We need the outer link of a small robot arm: elbow to wrist 140 mm, plus a tail by which a rod works it, its pin 39 mm behind the elbow on the same line. 300 a year, printer beds 220 mm square.

At elbow and wrist it turns on M6 bolts between fixed bosses 10.2 mm apart, centred on your mid-plane. Use two F686 bearings (6 x 13 x 5, flange 15 x 1) at each. At the tail an M4 screw clamps the inner ring of the rod's bearing. That ring's near face lies 1 mm to one side of your mid-plane, and the rod fills the next 5 mm on that side, with an eye 20.5 mm across.

The drive can put 1.3 N m into the link about the elbow, either way. Everything here is carried by the joints behind it, so keep it light.

Two bearing bodies of 4 mm, back to back with flanges outside, make the link 8 mm thick and 10 mm over the flanges. That leaves 0.1 mm a side between the bosses. Both 12.97 mm seats stand upright on the printer and are reamed through.

It is PLA, printed flat in one piece 196 mm long, so the strands follow the rails. Six windows leave rails 2.9 mm wide in a body that tapers from 18.4 to 9 mm.

The weakest place is a small notch in one rail, 35 mm from the elbow, where 1.9 mm remains. There 0.98 N m over 12.7 mm between rails is 77 N, on 15.2 mm² about 5 MPa. Shear bends the rail too: 4.6 N on half a window, 7.2 mm, adds about 7 MPa.

The tail drops to 4.2 mm thick so that the rod can lie beside it. A 0.8 mm boss on it touches only the inner ring and holds the rod's eye off the plastic.

CAD program (FreeCAD, mm):

```python
"""Forearm, the outer link.

The origin is on the elbow's axis, in the face away from the rod: x points to the wrist, z to the rod's side, and the mid-plane is at z = 4.
"""

import FreeCAD as App
import Part
from FreeCAD import Vector
from math import cos, pi, radians, sin

link = 140  # elbow to wrist
crank_r = 39  # elbow to tail pin
seat_d = 12.97
lead_in = 0.4
m4_clear = 4.3
axle_boss, pin_boss, boss_lead_in = (8.6, 0.5), (7.4, 0.8), 0.3  # across and high: printed bosses bear on the inner rings of the M6 and M4 pivots
cheek_play = 0.2
bearing_w = 5
flange_t = 1
seat_l = bearing_w - flange_t
pulley_t = 7
cheek_in = 19.2
pulley_y = cheek_in - axle_boss[1] - cheek_play - flange_t  # a step from the arm's drive to push_y below, not a face of this link
hub_y = pulley_y - pulley_t
crank_t = 3.7
rod_t = bearing_w
push_y = -hub_y + crank_t + pin_boss[1]  # outer face of the rod, from the mid-plane; minus is the rod's side, which is +z in this program
forearm_t = 2 * seat_l
tail_t = forearm_t / 2 - (push_y + rod_t + pin_boss[1])
fore_half, fore_rail, fore_eye, tail_eye, tail_ramp = (9.2, 4.5), 2.9, 21, 12, (-9, -17)
fore_windows, fore_window_l, fore_window_pitch, fore_window_x, fore_notch_x = 6, 14.3, 19.5, 14.8, 34.5


def polar(r, angle):
    return r * cos(radians(angle)), r * sin(radians(angle))


def octagon(across, x=0, y=0, turn=0):
    """Corners of an octagon, counter-clockwise from the one just past +x."""
    corners = (polar(across / 2 / cos(pi / 8), turn + 22.5 + 45 * k) for k in range(8))
    return [(x + u, y + v) for u, v in corners]


def both_sides(half):
    """Corners that are symmetric about x, from their half on +y."""
    return [*half, *((x, -y) for x, y in reversed(half))]


def outline(points):
    """A face of one polygon."""
    return Part.Face(Part.makePolygon([*points, points[0]]))


def plate(corners):
    """A polygon in XY, extruded to the link's thickness."""
    return outline([Vector(x, y, 0) for x, y in corners]).extrude(Vector(0, 0, forearm_t))


def taper(half, x):
    """Half-width of a link at x."""
    return half[0] + (half[1] - half[0]) * x / link


def bore(d, z0, z1, low=lead_in, high=lead_in):
    """The room of a bore along z, with a lead-in at each end."""
    bottom = Part.makeCone(d / 2 + low, d / 2, low, Vector(0, 0, z0))
    middle = Part.makeCylinder(d / 2, z1 - high - z0 - low, Vector(0, 0, z0 + low))
    top = Part.makeCone(d / 2, d / 2 + high, high, Vector(0, 0, z1 - high))
    return bottom.multiFuse([middle, top])


def boss(d, height):
    """A boss on z = 0 that touches a bearing's inner ring only; its cone leads the bearing in."""
    return Part.makeCone(d / 2 + height, d / 2, height)


tail = octagon(tail_eye, -crank_r)
edge = taper(fore_half, fore_notch_x)
notch = [(fore_notch_x - 2, edge + 0.5), (fore_notch_x - 0.7, edge - 1), (fore_notch_x + 0.7, edge - 1), (fore_notch_x + 2, edge + 0.5)]
relief = [(tail_ramp[0], forearm_t), (tail_ramp[1], tail_t), (-crank_r - tail_eye, tail_t), (-crank_r - tail_eye, forearm_t)]

forearm = plate(both_sides([(link, fore_half[1]), (0, fore_half[0]), tail[2], tail[3]]))
forearm = forearm.fuse(plate(octagon(fore_eye, link))).removeSplitter()
forearm = forearm.cut(plate(notch))

for k in range(fore_windows):
    x0 = fore_window_x + k * fore_window_pitch
    window = plate(both_sides([(x, taper(fore_half, x) - fore_rail) for x in (x0 + fore_window_l, x0)]))
    upright = [e for e in window.Edges if e.BoundBox.ZLength > forearm_t / 2]
    forearm = forearm.cut(window.makeFillet(0.7, upright))

# room for the push rod
rod_room = outline([Vector(x, -fore_eye, z) for x, z in relief]).extrude(Vector(0, 2 * fore_eye, 0))
forearm = forearm.cut(rod_room)

for x in (0, link):
    forearm = forearm.cut(bore(seat_d, 0, forearm_t).translated(Vector(x, 0, 0)))

pin = Vector(-crank_r, 0, tail_t)
forearm = forearm.fuse(boss(*pin_boss).translated(pin)).removeSplitter()
forearm = forearm.cut(bore(m4_clear, -tail_t, pin_boss[1], high=boss_lead_in).translated(pin))

result = forearm.removeSplitter()
Part.show(result)
```
